- Two status lights must travel from a circuit board, behind and over a metal cage, to the front panel.
- Datum (mm): the cage's front edge, its centre line and the top of its roof.
- Sources: two 0805 LEDs, 0.8 high, 9.6 apart, 52 back, on a board 9.7 below the roof.
- Exits: two panel holes of 2.54, 5.84 apart, 4.2 above the roof, 3.3 to 3.9 back.
- The cage's rear wall ends at 48.8.
- Two upright tabs on the centre line, 2.5 wide, front faces at 19.35 and 37.15. Each has a window 1.39 wide, 0.75 to 1.77 above the roof.
- A ramp on the centre line rises rearward to 0.36 and ends at 26.9.
- Fingers may prod the exits. It must come off for repair.
- −40 to +85 °C; 500,000 a year.

Clear polycarbonate carries the light and is tough enough for a snap. Both pipes are one injection moulding, so the 5.84 spacing is set by the tool. A bar joins the legs and two ties join the arms.

The legs end 1.1 above the board, 0.3 clear of the LEDs. They bend into arms of 2.4 × 2.1, which step inward and narrow to 1.8 tips, 0.37 clear in the holes. The outer bend has a radius of 4.4; some light still leaks there, so brightness needs a test.

Four feet stand on the roof. Two posts butt on the tabs' front faces, so prodding only seats the part, and their toes fill the windows with 0.02 a side. A pawl, 8 long and 1.0 thick, drops behind the ramp at 1.2% strain; lifting it frees the pipe. The legs stand 1.3 behind the rear wall, which leaves room to slide the toes in.

The mould parts along the middle of the arms, with 0.6° of draft on arms and legs.

CAD program (CadQuery, mm):

```python
"""Light pipe, drawn upside down: x = 0 is the cage's front edge, z = 0 the top of its roof, and z grows toward the board."""

from math import radians, tan
import cadquery as cq

T = 0.25
PORT_W = 14.0
LENGTH = 48.8
HALF = PORT_W / 2 + T
CLASP_L = 1.4
STOP_X = 26.2
DRAFT, EDGE_R = 0.6, 0.2
ARM_Z, ARM_W, ARM_H = -4.2, 2.4, 2.1
TIP_X, TIP_D, TIP_PITCH, TIP_CHAMFER = 1.6, 1.8, 5.84, 0.2  # for two panel holes of 2.54, 4.2 above the roof
TAPER_X0, TAPER_X1, JOG_X0, JOG_X1 = 8.0, 14.8, 39.4, 45.4
LEG_X0, LEG_X1, LEG_Y, LEG_TOP = 50.1, 53.45, 4.8, 8.6
JOG_R, INNER_R, OUTER_R, SHUT_OFF = 2.0, 1.8, 4.4, 3
BAR_X, BAR_Z, BAR_H = 54.85, 2.95, 1.25
SADDLES_X, FOOT_Y, FOOT_L, FOOT_W, FOOT_DROP = (18.4, 36.2), 4.0, 1.8, 1.1, 0.3
POST_T, POST_LEAN, POST_END = 1.8, 0.05, -0.4
TOE_L, TOE_W, TOE_H, TOE_Z, TOE_LEAD = 0.9, 1.35, 1.0, -1.8, 0.25  # toes that fill the tabs' windows
PAWL_T, PAWL_NOSE, PAWL_PLAY, PAWL_PRESS = 1.0, 1.0, 0.1, 0.15  # the nose is drawn into the roof, on which it presses
POST_FACE = POST_T / 2 + POST_LEAN
PAWL_X = STOP_X + CLASP_L / 2 + PAWL_PLAY
PARTING = cq.Plane.XY(origin=(0, 0, ARM_Z))


def slope(angle):
    return tan(radians(angle))


def pipe_back():
    """The outer line of a pipe seen from the side: under the arm, round the bend, up to the bar."""
    bottom = ARM_Z - ARM_H / 2
    return [(TAPER_X1, bottom), (LEG_X1 - (BAR_Z - bottom) * slope(SHUT_OFF), bottom), (LEG_X1, BAR_Z)]


def one_pipe():
    """Leg, bend, arm and round tip."""
    top, arm_y = ARM_Z + ARM_H / 2, TIP_PITCH / 2
    # Plan, drafted both ways from the parting
    middle = [(TAPER_X0, arm_y), (JOG_X0, arm_y), (JOG_X1, LEG_Y), (BAR_X, LEG_Y)]
    outline = [(x, y - ARM_W / 2) for x, y in middle] + [(x, y + ARM_W / 2) for x, y in reversed(middle)]
    plan = (
        cq.Sketch()
        .polygon([*outline, outline[0]])
        .vertices(cq.selectors.BoxSelector((JOG_X0 - 1, 0, -1), (JOG_X1 + 1, HALF, 1)))
        .fillet(JOG_R)
    )
    pipe = (
        cq.Workplane(PARTING)
        .placeSketch(plan)
        .extrude(LEG_TOP - ARM_Z + 1, taper=DRAFT)
        .mirror("XY", (0, 0, ARM_Z), union=True)
    )
    # Side view
    leg = [(LEG_X1 - (LEG_TOP - BAR_Z) * slope(DRAFT), LEG_TOP), (LEG_X0 + (LEG_TOP - top) * slope(DRAFT), LEG_TOP), (LEG_X0, top)]
    side = (
        cq.Sketch()
        .polygon([*pipe_back(), *leg, (TAPER_X1, top), pipe_back()[0]])
        .vertices(cq.selectors.NearestToPointSelector((*pipe_back()[1], 0)))
        .fillet(OUTER_R)
        .reset()
        .vertices(cq.selectors.NearestToPointSelector((*leg[2], 0)))
        .fillet(INNER_R)
    )
    pipe = pipe.intersect(cq.Workplane("XZ").placeSketch(side).extrude(-HALF))
    # Round the edges along both flanks
    pipe = (
        pipe.faces()
        .filter(lambda f: abs(f.normalAt().y) < 0.1)
        .edges("not |Y")
        .filter(lambda e: e.Center().x > TAPER_X1 + 1 and e.Center().z < LEG_TOP - 1)
        .fillet(EDGE_R)
    )
    # The arm narrows to its round tip
    root = pipe.faces("<X").val().outerWire()
    tip = cq.Workplane("YZ", origin=(TAPER_X0, arm_y, ARM_Z)).circle(TIP_D / 2)
    taper = cq.Solid.makeLoft([root, tip.val()], True)
    rod = tip.extrude(TIP_X - TAPER_X0).edges("<X").chamfer(TIP_CHAMFER)
    return pipe.union(cq.Workplane(obj=taper)).union(rod)


def post_flanks():
    """Seen along x, a post narrows toward the roof; its toe and pawl lie between the same flanks."""
    half = lambda z: TOE_W / 2 + (TOE_Z - z) * slope(SHUT_OFF)
    return [(-half(ARM_Z), ARM_Z), (half(ARM_Z), ARM_Z), (half(T), T), (-half(T), T)]


def post(x, pawl):
    """It butts on one of the cage's upright tabs, and its toe fills the window. The rear one carries the springy pawl."""
    face, front, tip, heel = x + POST_FACE, x - POST_T / 2, x + POST_FACE + TOE_L, TOE_Z + TOE_H
    toe = [(face, TOE_Z), (tip - 2 * TOE_LEAD, TOE_Z), (tip, TOE_Z + TOE_LEAD), (tip, heel - TOE_LEAD), (tip - 2 * TOE_LEAD, heel), (face, heel)]
    side = [(front, ARM_Z), (x + POST_T / 2, ARM_Z), *toe, (face, POST_END)]
    root = (front - POST_LEAN, POST_END - PAWL_T)
    if pawl:
        nose = [(PAWL_X + PAWL_NOSE, POST_END), (PAWL_X + PAWL_NOSE / 2, PAWL_PRESS), (PAWL_X, PAWL_PRESS), (PAWL_X, POST_END - PAWL_T)]
        side += [*nose, root]
    else:
        side += [(front + POST_LEAN, POST_END)]
    form = cq.Workplane("XZ", origin=(0, TOE_W, 0)).polyline(side).close().extrude(2 * TOE_W)
    if pawl:
        form = form.edges(cq.selectors.NearestToPointSelector((root[0], 0, root[1]))).fillet(PAWL_T / 2)
    form = form.intersect(cq.Workplane("YZ").polyline(post_flanks()).close().extrude(LENGTH))
    # The toe's lead-in, seen from the roof
    lead = (
        cq.Workplane("XY")
        .polyline([(tip - 2 * TOE_LEAD, TOE_W / 2), (tip, TOE_W / 2 - TOE_LEAD), (tip, TOE_W / 2)])
        .close()
        .extrude(TOE_Z)
    )
    return form.cut(lead).cut(lead.mirror("XZ"))


pipes = one_pipe()

# Feet on the arms' sides
foot = cq.Sketch().rect(FOOT_L, FOOT_W).vertices().fillet(EDGE_R)
feet = cq.Workplane(PARTING).pushPoints([(x, FOOT_Y) for x in SADDLES_X]).placeSketch(foot)
pipes = pipes.union(feet.extrude(-ARM_Z, taper=DRAFT)).union(feet.extrude(-FOOT_DROP))
pipes = pipes.mirror("XZ", union=True)

# Bar across the backs of the legs
bar_w = BAR_X - LEG_X1 + EDGE_R
pipes = pipes.union(
    cq.Workplane("XY", origin=(BAR_X - bar_w / 2, 0, BAR_Z))
    .rect(bar_w, 2 * LEG_Y + ARM_W)
    .extrude(BAR_H, taper=DRAFT)
)

# Ties between the arms, each with a post
pipes = pipes.union(
    cq.Workplane(PARTING).pushPoints([(x, 0) for x in SADDLES_X]).box(POST_T, TIP_PITCH, ARM_H)
)
pipes = pipes.union(post(SADDLES_X[0], pawl=False)).union(post(SADDLES_X[1], pawl=True))

result = pipes
```
